Behind a blower's motor sits a mains-voltage control board; this part closes it in to IP54. z = 0 is the joint face on the motor's carrier, z toward the wheel, and the part lies on the negative side.

The carrier has four tapped M4 holes on a 143 mm circle, at 45, 135, 225 and 305°. An O-ring with a 2 mm cord lies in its face, in a groove from 124 to 130 mm diameter. The board is 116 mm across, its outer face at z = -4.6. Parts and wires need the room as far as z = -35.

Two cables leave straight backward through M12 × 1.5 glands with 8 mm of thread, at (30, -22) and (30, 22); each stands 22 mm out from its seat. Touchable metal has to be earthed through the carrier. Leave the glands' ends within 80 mm of the joint. Ambient is -25 to +50 °C; 20,000 a year.

Metal lets the shell earth itself through its screws and shed heat, and the volume suits die casting: A380, with walls of 2 mm.

It is a round pot, 43 mm high. The room inside is 120 mm wide at the joint and 41 mm deep, which leaves 6 mm beyond the wires. Two degrees of draft and a 12 mm outer corner radius help it out of the die.

A flange 3.5 mm thick and 135 mm across covers the O-ring on both sides. Four ears carry the screws in 4.5 mm holes. As the carrier's fourth hole stands 10° out of step, the cover fits one way only, and the cables always leave at the same place.

Two millimetres of wall hold too little thread for a gland, so a boss adds 4 mm at each. The glands then end about 69 mm behind the joint.

The part in CadQuery (millimetres):

```python
"""Electronics cover."""

from math import cos, radians, sin, sqrt, tan
import cadquery as cq

CASE_D, ROOM_D, DRAFT = 135, 120, 3
COVER_H, COVER_T, COVER_FLANGE, COVER_CORNER, COVER_DRAFT = 43, 2, 3.5, 12, 2
COVER_GATE = (1, 14, 2.5)
EAR_W = 11
EAR_CORNER = 2
EAR_ROOT = 2
M4_CLEAR = 4.5
COVER_PCD, COVER_ANGLES = 143, (45, 135, 225, 305)  # one ear stands out of step, so that the cover fits one way only
GLAND_D, GLAND_BOSS_D, GLAND_BOSS, GLANDS = 12, 20, 4, ((30, -22), (30, 22))  # M12 x 1.5


def polar(r, angle, centre=(0, 0)):
    return centre[0] + r * cos(radians(angle)), centre[1] + r * sin(radians(angle))


COVER_HOLES = [polar(COVER_PCD / 2, a) for a in COVER_ANGLES]


def eared(diameter, pcd, angles, z=0, inset=0):
    """A round flange with a screw ear at each angle."""
    r, root = diameter / 2 - inset, EAR_ROOT + inset
    end, side, corner = (pcd + EAR_W) / 2 - inset, EAR_W / 2 - inset, EAR_CORNER - inset
    root_x = sqrt((r + root) ** 2 - (side + root) ** 2)
    rim = r / (r + root)  # from the centre of a root fillet to its end on the rim

    def at(angle, x, y):
        return polar(x, angle, polar(y, angle + 90))

    outline = cq.Workplane("XY", origin=(0, 0, z)).moveTo(*at(angles[0], end, corner - side))
    for a, b in zip(angles, angles[1:] + angles[:1]):
        outline = (
            outline.lineTo(*at(a, end, side - corner))
            .tangentArcPoint(at(a, end - corner, side), relative=False)
            .lineTo(*at(a, root_x, side))
            .tangentArcPoint(at(a, root_x * rim, (side + root) * rim), relative=False)
            .tangentArcPoint(at(b, root_x * rim, -(side + root) * rim), relative=False)
            .tangentArcPoint(at(b, root_x, -side), relative=False)
            .lineTo(*at(b, end - corner, -side))
            .tangentArcPoint(at(b, end, corner - side), relative=False)
        )
    return outline.close().val()


def hanging_cone(r_bottom, r_top, height, at=(0, 0, 0)):
    """A cone whose top face is centred on the given point."""
    x, y, z = at
    return cq.Workplane(obj=cq.Solid.makeCone(r_bottom, r_top, height, cq.Vector(x, y, z - height)))


def cover_room():
    depth = COVER_H - COVER_T
    room = hanging_cone(ROOM_D / 2 - depth * tan(radians(COVER_DRAFT)), ROOM_D / 2, depth)
    return room.faces("<Z").edges().fillet(COVER_CORNER - COVER_T)


machined = True

slope = tan(radians(COVER_DRAFT))
flange = cq.Workplane(
    obj=cq.Solid.makeLoft(
        [
            eared(CASE_D, COVER_PCD, COVER_ANGLES),
            eared(CASE_D, COVER_PCD, COVER_ANGLES, -COVER_FLANGE, COVER_FLANGE * tan(radians(DRAFT))),
        ],
        True,
    )
)
gate = cq.Workplane("XY", origin=(CASE_D / 2, 0, -COVER_GATE[2])).box(*COVER_GATE, centered=(True, True, False))

cover = (
    hanging_cone(ROOM_D / 2 + COVER_T - COVER_H * slope, ROOM_D / 2 + COVER_T, COVER_H)
    .faces("<Z")
    .edges()
    .fillet(COVER_CORNER)
    .union(flange)
    .union(gate)
)
for x, y in GLANDS:
    cover = cover.union(
        hanging_cone(GLAND_BOSS_D / 2, GLAND_BOSS_D / 2 + 2 * GLAND_BOSS * slope, GLAND_BOSS, (x, y, -COVER_H))
    )
inner_edges = [e for f in cover.faces("|Z").vals() for w in f.innerWires() for e in w.Edges()]
cover = cover.newObject(inner_edges).fillet(1).cut(cover_room())
if machined:
    for places, d in ((COVER_HOLES, M4_CLEAR), (GLANDS, GLAND_D)):
        cover = cover.copyWorkplane(cq.Workplane("XY")).pushPoints(places).hole(d)

result = cover
```
